A cook sets dough thickness with this knob: pull, turn, let go. Heights run outward from the shaft's shoulder; angles are anticlockwise, seen from outside.

- Shaft: 6.94 mm, flats 5.52 mm apart up to a 15 mm washer at 11.5 mm. Nut and thread end at 19 mm.
- Nine settings, 20° apart, clockwise from the widest. There the flats run along 260°.
- Fixed pin: 4 mm in diameter, at radius 17.5 mm and 270°, tip at 4.5 mm. It must hold the shaft against 1.1 N m, come free with a 3 mm pull, and stop the turn at both end settings.
- Spring: 13 mm outside, 11 mm inside, 9.5 mm long when fitted under the washer.
- Fixed pointer at 180°: inner face at radius 23 mm, top at 6.35 mm.
- A pressed-in cap, 45.1 mm outside, covers the nut and must come off for service.
- Floury hands. 30,000 a year.

Index holes, track, hub and grip all open towards one end or the other, so one zinc die casting makes them. Chrome gives a surface that wipes clean.

The back has nine holes on the pin's circle, joined by a track 2.5 mm deep. At rest the pin stands 2 mm deep in a hole: 1.1 N m at 17.5 mm is 63 N, or 8 MPa on the zinc. Pulled 3 mm, the pin leaves the hole but stays in the track, whose ends stop the turn.

The hub is 8.5 mm high, so it meets the washer after exactly 3 mm. Its hole, broached 5.6 mm across flats, slides on the shaft and carries the torque. The spring sits round the hub on a 2 mm floor.

Beside the pointer the knob is 45 mm in diameter and clears it by 0.5 mm. Above the pointer it steps out to a 49 mm grip. Nine grooves mark the settings. Cut from the back up to 4 mm, they would end 2.35 mm below the pointer's top, and it would hide the one it points at. So they lie on the grip, from 9.5 to 13 mm. There they show above the pointer, run out through the slope below the grip, so that they open towards the back, and end 1 mm short of the screwdriver's notch.

The cap's seat is bored to 45 mm for a press fit, and a notch in the rim admits a screwdriver.

CAD program (CadQuery, mm):

```python
"""Knob, drawn as finished. Its casting needs stock in the cap's seat, which is then bored, and a round cored hole, which is drilled and broached."""

from math import cos, radians, sin, tan
import cadquery as cq

SETTINGS, STEP = 9, 20
SWING = (SETTINGS - 1) * STEP
THROW_ANGLE = 180 + SWING / 2  # the widest setting
JOURNAL_D = 7
INDEX_R, INDEX_ANGLE, PIN_D, PIN_PLAY = 17.5, 270, 4, 0.5
BAND_R, BAND_H, STEP_R, GRIP_R, GRIP_Z, KNOB_H, GRIP_EDGE = 22.5, 7.5, 23, 24.5, 10, 18, 1.2
KNOB_WALL = 2
RING_R = 13.5
RING_H = 4.5
TRACK_H = 2.5
KNOB_HUB_D, KNOB_HUB_H, KNOB_FLATS = 10.2, 8.5, 5.6
TICK_W, TICK_DEPTH, TICK_L, TICK_END = 0.5, 0.25, 4, 13  # one for each setting, on the grip, where the pointer can't hide it
CAP_R = 22.5
CAP_SEAT = 3
CAP_LEAD = 0.3
PRY_W, PRY_H, PRY_ANGLE = 4.5, 4, 335  # a notch lets a screwdriver under the cap
DRAFT = 1


def double_d(d, flats, height):
    slab = cq.Workplane("XY").box(2 * d, flats, height, centered=(True, True, False))
    return cq.Workplane("XY").circle(d / 2).extrude(height).intersect(slab)


KNOB_PARTING = KNOB_H - GRIP_EDGE


def pry_notch():
    height = PRY_H + 1
    top_w = PRY_W + 2 * height * tan(radians(3 * DRAFT))
    return (
        cq.Workplane("XY", origin=(CAP_R + 0.5, 0, KNOB_H - PRY_H))
        .rect(PRY_W, PRY_W)
        .workplane(offset=height)
        .rect(top_w, top_w)
        .loft()
        .rotate((0, 0, 0), (0, 0, 1), PRY_ANGLE)
    )


def polar(r, angle):
    return (r * cos(radians(angle)), r * sin(radians(angle)))


def round_corners(wire, radius, corners):
    places = [cq.Vector(x, 0, z) for x, z in corners]
    vertices = [v for v in wire.Vertices() if any((v.Center() - p).Length < 1e-3 for p in places)]
    return wire.fillet2D(radius, vertices)


lean, seat = tan(radians(DRAFT)), KNOB_H - CAP_SEAT
inner = BAND_R - KNOB_WALL
base_corner = (BAND_R - BAND_H * lean, 0)
grip_corner = (GRIP_R - GRIP_EDGE * lean, KNOB_H)
floor_corners = [(inner - 0.2, RING_H), (RING_R, RING_H), (RING_R - 1, KNOB_WALL), (KNOB_HUB_D / 2, KNOB_WALL)]

points = [
    (0, 0), base_corner, (BAND_R, BAND_H), (STEP_R, BAND_H), (GRIP_R - (KNOB_PARTING - GRIP_Z) * lean, GRIP_Z),
    (GRIP_R, KNOB_PARTING), grip_corner, (CAP_R + CAP_LEAD, KNOB_H), (CAP_R, KNOB_H - CAP_LEAD),
    (CAP_R, seat), (CAP_R - 0.7, seat), (CAP_R - 0.9, GRIP_Z + 1),
    (inner, BAND_H + 1), *floor_corners, (KNOB_HUB_D / 2 - 0.2, KNOB_HUB_H), (0, KNOB_HUB_H),
]
section = cq.Wire.makePolygon([cq.Vector(x, 0, z) for x, z in points], close=True)
section = round_corners(section, 0.4, floor_corners)
section = round_corners(section, GRIP_EDGE - 0.1, [grip_corner])
section = round_corners(section, 0.5, [base_corner])
body = cq.Workplane("XZ").add(section).toPending().revolve(360, (0, 0, 0), (0, 1, 0))

# slides on the shaft's flats
bore = double_d(JOURNAL_D, KNOB_FLATS, KNOB_HUB_H).rotate((0, 0, 0), (0, 0, 1), THROW_ANGLE)

# the track's ends stop the pulled knob
track_w = PIN_D + 2.2 * PIN_PLAY
track_in, track_out = INDEX_R - track_w / 2, INDEX_R + track_w / 2
track_mid, track_end = INDEX_ANGLE + SWING / 2, INDEX_ANGLE + SWING
track = (
    cq.Workplane("XY")
    .moveTo(*polar(track_out, INDEX_ANGLE))
    .threePointArc(polar(track_out, track_mid), polar(track_out, track_end))
    .tangentArcPoint(polar(track_in, track_end), relative=False)
    .threePointArc(polar(track_in, track_mid), polar(track_in, INDEX_ANGLE))
    .tangentArcPoint(polar(track_out, INDEX_ANGLE), relative=False)
    .close()
    .extrude(TRACK_H, taper=3)
)

pin_hole = cq.Solid.makeCone((PIN_D + PIN_PLAY) / 2 + 0.15, (PIN_D + PIN_PLAY) / 2, RING_H)
pin_holes = cq.Workplane("XY").polarArray(INDEX_R, INDEX_ANGLE, SWING, SETTINGS).eachpoint(pin_hole)

# the ticks follow the grip's draft and run out through the slope below it
tick_z = TICK_END - TICK_L / 2
tick_r = GRIP_R - (KNOB_PARTING - tick_z) * lean
tick = (
    cq.Workplane("XY")
    .box(2 * TICK_DEPTH, TICK_W, TICK_L)
    .rotate((0, 0, 0), (0, 1, 0), DRAFT)
    .translate((0, 0, tick_z))
    .val()
)
ticks = cq.Workplane("XY").polarArray(tick_r, 180, SWING, SETTINGS).eachpoint(tick)

result = body.cut(bore).cut(track).cut(pin_holes).cut(pry_notch()).cut(ticks)
```
